On a hydraulic firewood saw, the guide bar is clamped 12 mm off the face of a steel arm, and this part fills that gap and holds the chain adjuster. Measured from the sprocket's centre, along the bar and square to it, two M8 bolts clamp the bar at 64 and 88 mm on the centreline. A round adjuster block, 12 mm in diameter, sits at 70 mm along and 19 mm below, and must travel from 4 mm back to 10 mm out, drawn by an M6 bolt whose head is toward the bar's nose. The chain's lower run passes 34 mm below the centreline and pulls with about 500 N. Sawdust and chain oil are everywhere; 400 a year.

The gap fixes the thickness at 12 mm. That is also one and a half diameters of thread for the M8 bolts, so the pad can be tapped and needs no nuts behind the arm.

The adjuster runs in a slot 12.6 mm wide and 26.6 mm long, which gives the block its 14 mm of travel with 0.3 mm of play at each side. A 6.6 mm hole runs from the slot out through the end facing the bar's nose. It lies in the middle of the thickness, with 2.7 mm of steel on either side.

The outline is 54 × 46 mm with 6 mm corners. Its lower edge is 32 mm below the centreline, which leaves the chain about 2 mm. Plain S235 is enough and welds easily to the arm. Outline and slot are laser cut, then the holes are drilled and tapped, and the threads masked for powder coating.

The part in CadQuery (millimetres):

```python
"""Bar pad."""

import cadquery as cq

STOUT = 12
BAR_BOLTS, BAR_PAD, DOG_AT, DOG_D, DOG_TRAVEL = [(64, 0), (88, 0)], (48, -32, 102, 14), (70, -19), 12, (-4, 10)  # from the sprocket's centre

x0, y0, x1, y1 = BAR_PAD
(x, y), (back, out) = DOG_AT, DOG_TRAVEL

plate = (
    cq.Workplane("XY")
    .box(x1 - x0, y1 - y0, STOUT)
    .translate(((x0 + x1) / 2, (y0 + y1) / 2, 0))
    .edges("|Z")
    .fillet(6)
    .faces(">Z")
    .workplane(origin=(0, 0, 0))
    .pushPoints(BAR_BOLTS)
    .hole(8)
)

slot = (
    cq.Workplane("XY")
    .center(x + (back + out) / 2, y)
    .slot2D(out - back + DOG_D + 0.6, DOG_D + 0.6)
    .extrude(STOUT, both=True)
)
drill = cq.Workplane("YZ", origin=(x, y, 0)).circle(6.6 / 2).extrude(x1 - x0)

result = plate.cut(slot).cut(drill)
```
